Six joints of a robot hand are each turned by a worm, which must also hold the joint when the motor is off. Datum: the middle of the mesh on the worm's axis, z away from the motor; mm.
- Wheels: bronze, module 0.8, 25° pressure angle, 20 or 17 right-hand teeth with a profile shift of 0.2 outward, at centre distances of 12.8 or 11.6.
- Chamber round the worm: 11.1 dia.
- Far end: a bush of 3.0 bore, its flange face at z 3.3; it takes the light reverse thrust.
- Motor end: a thrust ball bearing, 4 bore and 9 outside, its washer at z −4.2; then a guide of 4.02 bore from z −8.2 to −10.4.
- The motor's shaft is a hexagon, 2.5 across flats, from z −10.4 to −6.9. It may take no thrust.
- Load: up to 250 N of thrust and 0.27 N m; about 440 rpm without load; greased.
- Quantity: 6,000 a year.

Holding without power sets the thread. On a 9.2 mm pitch diameter a single start gives a lead angle of 5°; two starts would give nearly 10° and need twice the friction to lock. The outside is then 10.8 mm, which clears the chamber by 0.15 mm all round, and 6 mm of length holds 2.4 turns.

I turn it from 420 stainless, harden it to 50 HRC and grind and polish it, since it slides on bronze under load. A 7 mm neck puts the 250 N on the bearing's washer, and a 5 mm collar stops 0.03 mm short of the far bush. The journals are 2.97 and 3.99 mm.

The motor's shaft floats in a broached hexagon, 2.53 mm across flats and 3.5 mm deep. At its corners 0.5 mm of the stem is left. A 2.55 mm drill goes in first, so the broach has only the corners to cut.

The model, in CadQuery:

```python
"""Worm."""

import math
import cadquery as cq

PIN_D = 3
PIN_PLAY = 0.03
FLANGE_T = 0.4
LEAD_IN = 0.3
MODULE = 0.8
PRESSURE_ANGLE = 25
WORM_PD = 9.2
WORM_L = 6
WORM_NECK = 7
JOURNAL_D = 4
END_PLAY = 0.03
WORM_COLLAR, STEM_D, HEX_FLATS, HEX_PLAY, HEX_DRILL, HEX_L = 5, JOURNAL_D - 0.01, 2.5, 0.03, 2.55, 3.5
LEAD = math.pi * MODULE
CHAMBER_Z = 3.7
CASE_TOP = 5.6
BEARING_W = 4
BEARING_Z = -4.2
SEAT_T = 2.2
SEAT_Z, THRUST_Z = BEARING_Z - BEARING_W, CHAMBER_Z - FLANGE_T - END_PLAY
WORM_TAIL = SEAT_Z - SEAT_T + 0.3


def half_gap(r):
    return LEAD / 4 + (r - WORM_PD / 2) * math.tan(math.radians(PRESSURE_ANGLE))


tip, root, neck, journal = WORM_PD / 2 + MODULE, WORM_PD / 2 - 1.25 * MODULE, WORM_NECK / 2, (PIN_D - PIN_PLAY) / 2
gap = (
    cq.Workplane("XZ")
    .polyline([
        (root, -half_gap(root)),
        (tip + 0.1, -half_gap(tip + 0.1)),
        (tip + 0.1, half_gap(tip + 0.1)),
        (root, half_gap(root)),
    ])
    .close()
)
one_turn = gap.sweep(cq.Wire.makeHelix(LEAD, LEAD, WORM_PD / 2), isFrenet=True)

worm = cq.Workplane("XY").cylinder(WORM_L, tip).rotate((0, 0, 0), (0, 0, 1), 45)
for k in range(-2, 2):
    worm = worm.cut(one_turn.translate((0, 0, k * LEAD)))

stem, tail = STEM_D / 2, WORM_TAIL
shaft = (
    cq.Workplane("XZ")
    .polyline([
        (0, tail), (stem - 0.2, tail), (stem, tail + 0.2), (stem, BEARING_Z),
        (neck, BEARING_Z), (neck, 0), (WORM_COLLAR / 2, 0), (WORM_COLLAR / 2, THRUST_Z),
        (journal, THRUST_Z), (journal, CASE_TOP - 0.4), (journal - 0.3, CASE_TOP - 0.1), (0, CASE_TOP - 0.1),
    ])
    .close()
    .revolve(360, (0, 0), (0, 1))
)
worm = worm.union(shaft)

# the motor's shaft floats in a hexagon socket, and takes no thrust
end = cq.Workplane("XY", origin=(0, 0, tail))
socket = end.polygon(6, 2 * (HEX_FLATS + HEX_PLAY) / math.sqrt(3)).extrude(HEX_L)
drill = end.circle(HEX_DRILL / 2).extrude(HEX_L + 1)
lead_in = cq.Solid.makeCone(HEX_FLATS / 2 + LEAD_IN, HEX_FLATS / 2, LEAD_IN, cq.Vector(0, 0, tail))
worm = worm.cut(socket).cut(drill).cut(cq.Workplane(obj=lead_in))

result = worm
```
